Two hook shafts on a pallet gripper are tied together by a push-pull link, and this lever connects one shaft to it. From the shaft's axis, it sits on a 304 hub with a step of 42 mm diameter and 12 mm length, and holds the link's M12 bolt parallel to the shaft at 50 mm radius, with a 17 mm spacer bearing on one face, the link's centre line 13 mm beyond that face, and the bolt's head on the other. The link pushes or pulls with up to 2.1 kN square to the lever, or 2.6 kN at 25° to it in a jam, while the shaft turns through 110°, and 24 levers are needed a year.

The hub is 304 and has a 12 mm step, so I cut the lever from 12 mm 304 plate and weld it on. Both faces then lie flush with the step. The bore is 42.3 mm, which lets the hub drop in before welding.

A 58 mm ring leaves nearly 8 mm of metal round the bore for the weld. The arm is 30 mm wide, with 8 mm fillets where it leaves the ring. Bending there is 2,100 × 25 / 1,800 = 29 MPa. The link runs 19 mm beside the plate's middle and adds 2,100 × 19 / 1,115 = 36 MPa of twist. In a jam, 2,350 N runs along the lever and bends it sideways with 2,350 × 19 / 720 = 62 MPa, so the thickness is needed for strength too.

The laser cuts the outline and the bore. The 12.2 mm bolt hole is drilled, because the bolt needs a straight hole through the full thickness. It keeps 8.9 mm of metal beside it.

The model, in CadQuery:

```python
"""Link lever. It is welded on the hook shaft's hub."""

import cadquery as cq

CRANK_T = 12
CRANK_W = 30
CRANK_RING_D = 58
CRANK_STEP_D = 42
WELD_PLAY = 0.3
LINK_R = 50
LINK_BOLT_HOLE = 12.2

half = CRANK_W / 2

ring = cq.Workplane("XY").circle(CRANK_RING_D / 2).extrude(CRANK_T)
arm = cq.Workplane("XY").rect(LINK_R, CRANK_W).extrude(CRANK_T).translate((LINK_R / 2, 0, 0))
end = cq.Workplane("XY").center(LINK_R, 0).circle(half).extrude(CRANK_T)

# the corners where the arm leaves the ring
corners = cq.selectors.BoxSelector(
    (CRANK_RING_D / 4, -half - 1, 0), (CRANK_RING_D / 2 + 1, half + 1, CRANK_T)
)

lever = (
    ring.union(arm)
    .union(end)
    .edges("|Z")
    .edges(corners)
    .fillet(8)
    .faces(">Z")
    .workplane(origin=(0, 0, CRANK_T))
    .hole(CRANK_STEP_D + WELD_PLAY)
    .moveTo(LINK_R, 0)
    .hole(LINK_BOLT_HOLE)
)

result = lever
```
